Close the 80 ml water tank of a mopping robot for good; nobody opens it again. 60,000 a year.

The tank is a PP moulding with 1.5 mm walls and a flat rim. Seen from above, in mm from its front inner corner, the outside runs through (0, 0), (92, 0), (85, 36), (64, 68), (21, 68), (21, 47) and back by (0, 47), with 5 mm corner radii.

A standpipe, 6.1 mm across, stands at (55, 61) and ends 1.2 mm below the rim. It vents the tank and carries off the overflow, so its mouth must stay free. The robot's deck lies 1.8 mm above the rim.

The pressure is only that of the water, but the robot tilts and shakes, and electronics are close by. The joint must be tight all round.

For a permanent, tight joint I weld the lid, which means PP on PP. An injection moulding gives the odd outline and the welding ridge in one shot.

The plate is 1.5 mm thick and follows the tank's outside, so it covers the whole rim. That leaves 0.3 mm to the deck.

A plain plate on the flat rim has nothing to start the melt, so its weld can't be relied on to be tight all round. So a pointed ridge for ultrasonic welding runs round the underside, 0.5 mm high and 1 mm wide at its foot, with its crest 0.75 mm in from the edge, over the middle of the rim. PP damps the vibration and sets fast, so the horn presses on the plate right above the ridge, and each welded tank is tested for leaks with air. The ridge melts away and lets the plate down onto the rim. Even if all its melt stayed in the joint, 0.25 mm² of it on a rim 1.5 mm wide, the plate would stand only 0.17 mm higher, within the 0.3 mm to the deck.

A thin PP plate warps, and it must not wander while it is being welded. So a lip 1.5 mm deep and about 1.2 mm wide runs round underneath, 0.1 mm inside the tank's wall. It centres the lid, with 1 mm of its depth in the tank when the ridge first touches the rim, and stiffens its edge. Inside the lip the underside is left flat at rim height, which keeps the full 1.2 mm over the standpipe for air and overflow. At the rear the lip passes the pipe with about 1 mm to spare.

CAD program (build123d, mm):

```python
"""Tank lid, in the robot's coordinates: the tank's front inner corner lies at x = 63, y = 30, and its rim at z = 73."""

from build123d import *

DRAFT = 0.6
TANK = [(63, 30), (155, 30), (148, 66), (127, 98), (84, 98), (84, 77), (63, 77)]
Z_TANK_TOP = 73
TANK_WALL = 1.5
WELD_RIDGE = 0.5  # height of the ridge that starts the weld; its foot is twice as wide


def outline(points, r=0.0, grow=0.0):
    with BuildSketch() as sketch:
        with BuildLine():
            Polyline(*points, close=True)
        make_face()
        if grow:
            offset(amount=grow, kind=Kind.INTERSECTION)
        if r:
            fillet(sketch.vertices(), r)
    return sketch.sketch


def pad(sketch, z0, z1, draft=DRAFT, on=Plane.XY, mode=Mode.ADD):
    """Extrudes the sketch from z0 to z1, narrowing by the draft on the way."""
    solids = extrude(sketch, abs(z1 - z0), taper=draft, mode=Mode.PRIVATE).solids()
    add([on.offset(z0).location * (solid if solid.center().Z * (z1 - z0) > 0 else solid.mirror(Plane.XY)) for solid in solids], mode=mode)


def pocket(sketch, z0, z1, draft=DRAFT, on=Plane.XY):
    pad(sketch, z0, z1, draft, on, Mode.SUBTRACT)


with BuildPart() as part:
    # Welding ridge over the middle of the rim: two slopes of 45 degrees cross in its crest
    inset = TANK_WALL / 2 - WELD_RIDGE
    ridge = outline(TANK, 5 - inset, -inset)
    pad(ridge, Z_TANK_TOP, Z_TANK_TOP - 1.5 * WELD_RIDGE, 45)
    pocket(ridge, Z_TANK_TOP - 2 * WELD_RIDGE, Z_TANK_TOP, 45)
    # Lip and plate
    pad(outline(TANK, 4, -TANK_WALL - 0.1), Z_TANK_TOP, Z_TANK_TOP - 1.5)
    pocket(outline(TANK, 3, -TANK_WALL - 1.3), Z_TANK_TOP - 1.5, Z_TANK_TOP)
    pad(outline(TANK, 5), Z_TANK_TOP, Z_TANK_TOP + TANK_WALL)

result = part.part
```
